This plate closes the bottom of a sand rover's body, and the running gear hangs from it. Origin at its centre, x rearward, mm. The frame above is 334 x 235.

- M3 frame threads: (±140,±107), (±100,±107), (±162,±50), (80,±50). M3 tray posts: (-137,±62), (55,±62).
- M4: pivot blocks (±19,±81), (±19,±97), screwed through two cross rails, 14 x 206 x 10, which lie on the plate along y and tie the blocks together under load; differential (±36.5,±36.5); heat bridge (-124,-52), (-108,-52); battery posts (121.5,±66); rubber stops (±57.8,±108.5), which screw into the frame rails and push up with 260 N.
- Locating pins, which keep the running gear's gears in mesh: 5 mm at (±19,±89); 3 mm at (-39,-27), (39,27).
- Sockets with 16 mm thread: (±44,±90). Sensor nose, 5 mm: (0,-66.5), with M2 screws 7 either side in x.

A wheel swings past each corner; leave the last 6 mm free, measured diagonally. The heat bridge brings 10 W to spread. Four a year.

The plate has to locate the running gear, spread heat and close the body, and all its features go straight through. So it is a flat blank, laser cut from 3 mm 6061, with no bends. Aluminium spreads the heat bridge's 10 W.

The holes fall into two classes. Screws get clearance: 3.4 mm for M3, 4.5 mm for M4, and 2.7 mm for the sensor's M2 screws, so that its nose can be lined up in a 5.5 mm hole. The pins set the gears' mesh, and a reamer would only follow a laser-cut hole, which may lie 0.1 mm out. So the laser leaves these six holes out, and they are drilled and reamed on a mill in one setting, to 5.02 and 3.02 mm, after anodising, which would narrow them. The sockets pass 16.2 mm holes.

The rubber stops screw into the rails, so their 260 N goes into the frame and the sheet is only clamped between.

The outline follows the frame, 334 x 235 mm. Corners of 20 mm radius take 8.3 mm off the diagonal, which clears the wheels. The plate is anodised black.

The model, in CadQuery:

```python
"""Floor.  The origin is the middle of its underside, and z points up into the body."""

import math
import cadquery as cq

CLEAR = {2: 2.2, 2.5: 2.7, 3: 3.4, 4: 4.5}
DOWEL_SLIP = 3.02  # reamed holes for 3 mm dowels


def polar(r, angle):
    return r * math.cos(math.radians(angle)), r * math.sin(math.radians(angle))


def corners(x, y):
    return [(-x, -y), (x, -y), (x, y), (-x, y)]


WHEELBASE = 390
ROCKER_RANGE = 20
READER_NOSE_D = 5
READER_SCREW = 7
WHEEL_OUTLET_THREAD = 16  # M12, IEC 61076-2-101
WHEEL_OUTLET_HOLE = WHEEL_OUTLET_THREAD + 0.2
FIT = 0.02  # comes off the hole that a 5 mm pin is pressed into, and is added to the one that it slips through
BEAM_PITCH = 30.5
BEAM_HOLES = 6
BEAM_WEB_X = [WHEELBASE / 2 - (k + 0.5) * BEAM_PITCH for k in range(BEAM_HOLES - 1)]  # the rocker's beam has a row of holes; these are the middles of the webs between them, from its end inward
UNDER_FLOOR = 26  # from the pivot up to the floor
BUFFER_H = 15
STOP_PIN = (6, 30)
BUFFER_GIVE = 2  # the pin has sunk so far into its buffer at the end of the rocker's range, so that a steered wheel stays clear of the body under load
STOP_X = BEAM_WEB_X[-1]
STOP_Y = (UNDER_FLOOR - BUFFER_H + BUFFER_GIVE - STOP_PIN[0] / 2 - polar(STOP_X, ROCKER_RANGE)[1]) / math.cos(math.radians(ROCKER_RANGE))
BUFFER_X = round(polar(STOP_X, ROCKER_RANGE)[0] - polar(STOP_Y, ROCKER_RANGE)[1], 1)
BLOCK_SCREW_X, BLOCK_SCREW_Z = 19, (81, 97)
PULL_DOWEL, BLOCK_DOWEL_Z = (5, 20), sum(BLOCK_SCREW_Z) / 2  # they go in through the cross rails once the block is screwed, and an M3 screw draws them out again
ROCKER_MAGNET_T = 5
ROCKER_MAGNET_Z = 64
READER_Z = ROCKER_MAGNET_Z + ROCKER_MAGNET_T / 2
DIFF_SCREW, DIFF_DOWEL = 36.5, (39, 27)
BODY_L = 334
FRAME_W = 235
FLOOR_T = 3
WALL_T = 10
RAIL_SCREW = 10.5
RAIL_Y = FRAME_W / 2 - RAIL_SCREW
BULKHEAD_X = 74
BULKHEAD_T = 12
FLOOR_ROW = (-140, -100, 100, 140)
FLOOR_END_Y = 50
FLOOR_CORNER = 20  # a wheel that is steered across passes here at the end of its rocker's travel
BUFFER_Y = FRAME_W / 2 - (RAIL_SCREW - 1.5)
BATTERY_X = 121.5
POST_Y = 66
TRAY_X = -41
TRAY_POSTS = [(TRAY_X + x, y) for x, y in corners(96, 62)]
COMPUTER_AT = (-116, 0)
PROCESSOR_Y = -12
BRIDGE_REACH = 40
BRIDGE_SCREW = 8
BRIDGE_AT = (COMPUTER_AT[0], COMPUTER_AT[1] + PROCESSOR_Y - BRIDGE_REACH)
FLOOR_BRIDGE_SCREWS = [(BRIDGE_AT[0] + s * BRIDGE_SCREW, BRIDGE_AT[1]) for s in (-1, 1)]
FLOOR_OUTLETS = [(x * 44, y * 90) for y in (-1, 1) for x in (-1, 1)]
FLOOR_READER, FLOOR_READER_SCREWS = (0, -READER_Z), [(s * READER_SCREW, -READER_Z) for s in (-1, 1)]
FLOOR_FRAME_SCREWS = [(x, s * RAIL_Y) for x in FLOOR_ROW for s in (-1, 1)] + [(x, s * FLOOR_END_Y) for x in (-(BODY_L - WALL_T) / 2, BULKHEAD_X + BULKHEAD_T / 2, (BODY_L - WALL_T) / 2) for s in (-1, 1)]
FLOOR_BLOCK_SCREWS = [(t * BLOCK_SCREW_X, s * z) for s in (-1, 1) for t in (-1, 1) for z in BLOCK_SCREW_Z]
FLOOR_DIFF_SCREWS = corners(DIFF_SCREW, DIFF_SCREW)
FLOOR_BLOCK_DOWELS = [(t * BLOCK_SCREW_X, s * BLOCK_DOWEL_Z) for s in (-1, 1) for t in (-1, 1)]
FLOOR_DIFF_DOWELS = corners(*DIFF_DOWEL)[::2]
BUFFERS = [(t * BUFFER_X, s * BUFFER_Y) for s in (-1, 1) for t in (-1, 1)]
POSTS = [(BATTERY_X, s * POST_Y) for s in (-1, 1)]


floor = (
    cq.Workplane("XY")
    .rect(BODY_L, FRAME_W)
    .extrude(FLOOR_T)
    .edges("|Z")
    .fillet(FLOOR_CORNER)
    .faces(">Z")
    .workplane(origin=(0, 0, FLOOR_T))
    .pushPoints(FLOOR_FRAME_SCREWS + TRAY_POSTS)
    .hole(CLEAR[3])
    .pushPoints(FLOOR_BLOCK_SCREWS + FLOOR_DIFF_SCREWS + FLOOR_BRIDGE_SCREWS + BUFFERS + POSTS)
    .hole(CLEAR[4])
    .pushPoints(FLOOR_OUTLETS)
    .hole(WHEEL_OUTLET_HOLE)
    .pushPoints([FLOOR_READER])
    .hole(READER_NOSE_D + 0.5)
    .pushPoints(FLOOR_READER_SCREWS)
    .hole(CLEAR[2.5])
    .pushPoints(FLOOR_BLOCK_DOWELS)
    .hole(PULL_DOWEL[0] + FIT)
    .pushPoints(FLOOR_DIFF_DOWELS)
    .hole(DOWEL_SLIP)
)

result = floor
```
